A status lamp inside the nose of a toy drone has to be seen from in front. The nose wall is about 0.75 mm thick and has an upright notch, 4.3 wide and open at the top. Measured from the wall's outer face and the notch's floor, the lamp's board begins 2.6 behind and its top lies 0.7 below; the lamp sits 4.4 behind. A cover, lowered on afterwards, places a 1.1 mm front wall right against the nose, with an opening 6.3 wide that ends 1.75 above the notch's floor. The piece between them must stay put in falls from 1 m without a fastener of its own. We need 200,000 a year.

The notch is open at the top and the cover closes it, so a block that drops in is held without glue or a screw. In plan I make it an H. A 4 mm neck, 1.0 long, sits in the notch, and a 6 mm wide head on each side of the wall stops it from moving in or out. The front head fills the cover's opening and stands 0.1 proud of it. At 1.6 mm high the block leaves 0.15 under the cover's edge.

The rear head ends 2.0 behind the wall's face, short of the board, and looks toward the lamp. Clear polycarbonate passes the light and doesn't splinter in a fall. The block is injection moulded, with its gate on one end of the rear head, where the nose wall hides the mark; on the rear face it would show through the clear plastic. Straight upright faces would scuff as the block leaves the mould. So they have 1° of draft, narrowing toward the top, which takes 0.03 off each face by there and leaves the block's hold as it is. A 0.2 chamfer breaks the front top edge.

The part in FreeCAD (millimetres):

```python
"""Lamp window. A clear block in the nose; its neck drops into the notch in the nose wall.

The origin is the drone's: the wall's outer face lies at x = -41.6 and the notch's floor at z = 20.3. x runs toward the tail, z up.
"""

import math

import FreeCAD as App
import Part
from FreeCAD import Vector

PP_WALL = 0.8
FLOOR_Z = 13  # height of the corner between chin and nose
NOSE = [(-32, 8.5), (-39.5, FLOOR_Z), (-41.6, 18.5)]  # outer line of chin and nose, from below, as (x, z)
FLAT = [(-7.3, 32.2), (-41.1, 24.1), (-42.7, 21.9), (-42.8, 20.3)]  # the cover's outer line, as (x, z); it ends at the foot of the front wall
WINDOW_W, WINDOW_Z0, WINDOW_Z1 = 6, 20.3, 21.9
WINDOW_NECK = 4
DRAFT = 1  # degrees, so that the clear faces leave the mould without scuffing


def drafted(x0, x1, width, z0, z1):
    """A block that has its full size at z0 and narrows toward z1, above it."""
    inset = (z1 - z0) * math.tan(math.radians(DRAFT))
    y = width / 2
    # a wedge narrows along its y, which is then turned up to z
    wedge = Part.makeWedge(x0, z0, -y, -y + inset, x0 + inset, x1, z1, y, y - inset, x1 - inset)
    return wedge.rotated(Vector(0, 0, 0), Vector(1, 0, 0), 90)


wall = NOSE[2][0]
ahead, behind = wall - 0.1, wall + PP_WALL + 0.1  # where the two heads face the nose wall

# front head, neck and rear head; the neck runs on into both heads
front, neck, rear = [
    drafted(x0, x1, width, WINDOW_Z0, WINDOW_Z1)
    for x0, x1, width in (
        (FLAT[3][0] - 0.1, ahead, WINDOW_W),
        (ahead - 0.3, behind + 0.3, WINDOW_NECK),
        (behind, wall + PP_WALL + 1.2, WINDOW_W),
    )
]
window = front.multiFuse([neck, rear]).removeSplitter()

top = [e for e in window.Edges if abs(e.CenterOfMass.z - WINDOW_Z1) < 1e-4]
window = window.makeChamfer(0.2, [min(top, key=lambda e: e.CenterOfMass.x)])  # the front edge of the top

result = window
Part.show(result)
```
